To clamp and seal a 5.7 mm solar lead in its connector, this part is screwed on by hand or with a simple key and drives a slit collet onto the jacket, holding it against an 80 N tug. Measured back from the seam where it meets the connector's 18.8 mm body, there is a spigot with an M14 x 1.5 thread, 11 mm long, and on its end stands the collet, whose outside tapers from 12 mm across at 12 mm to 7.7 mm across at its end, at 16.5 mm. It stays outdoors at -40 to 65 °C beside live DC, so the material must be flame-retardant, and 1,200,000 are needed a year.

The nut turns a screw motion into a radial squeeze, so its inside is a thread followed by a cone. The cone has the collet's slope, about 26° a side, and bears on all the jaws at once. It narrows from 12 to 7.3 mm over 4.9 mm, so it runs 0.4 mm past the collet's end.

A 6.3 mm hole lets the lead out through a 1.6 mm end wall. The nut is 18.5 mm long and continues the body's 18.8 mm outline, tapering 0.4 mm for draft. Its rear edge has a 2.8 mm chamfer.

Eight shallow flutes, about 0.4 mm deep, give fingers or a key some hold. They start 2.5 mm behind the seam, so the rim there stays round.

Over the thread about 2 mm of wall remains. An 80 N pull puts less than 1 MPa on that ring, so moulding and handling set the wall. Flame-retardant polycarbonate is injected round a core that unscrews from the thread.

CAD program (build123d, mm):

```python
"""PV nut."""

from build123d import *

DC_CABLE = 5.7
PV_D = 18.8
PV_NUT = 18.5
PV_THREAD = 14
PV_SPIGOT = 11
NUT_END = 1.6
PV_GLAND = (PV_NUT, PV_THREAD, PV_SPIGOT, DC_CABLE)
DOWN = (Align.CENTER, Align.CENTER, Align.MAX)


def turned(profile):
    """A solid of revolution about z, from (diameter, z) corners."""
    with BuildPart() as part:
        with BuildSketch(Plane.XZ):
            Polygon(*[(d / 2, z) for d, z in profile], align=None)
        revolve(axis=Axis.Z)
    return part.part


def gland_cone(length, thread, spigot, cable):
    """(diameter, z) at both ends of the cone in a gland nut."""
    return [(thread - 2, -spigot - 1), (cable + 1.6, NUT_END - length)]


def make_nut(d, length, thread, spigot, cable):
    """A gland nut; its cone closes the collet."""
    with BuildPart() as part:
        Cone(d / 2 - 0.2, d / 2, length, align=DOWN)
        chamfer(part.edges().sort_by(Axis.Z)[0], 2.8)
        with BuildSketch(Plane.XY.offset(-2.5)):
            with PolarLocations(d / 2 + 1.5, 8, 22.5):
                Circle(1.9)
        extrude(amount=2.5 - length, taper=-0.6, mode=Mode.SUBTRACT)
        add(turned([(0, 0), (thread, 0), (thread, -spigot - 1), *gland_cone(length, thread, spigot, cable), (cable + 0.6, NUT_END - length), (cable + 0.6, -length), (0, -length)]), mode=Mode.SUBTRACT)
    return part.part


result = make_nut(PV_D, *PV_GLAND)
```
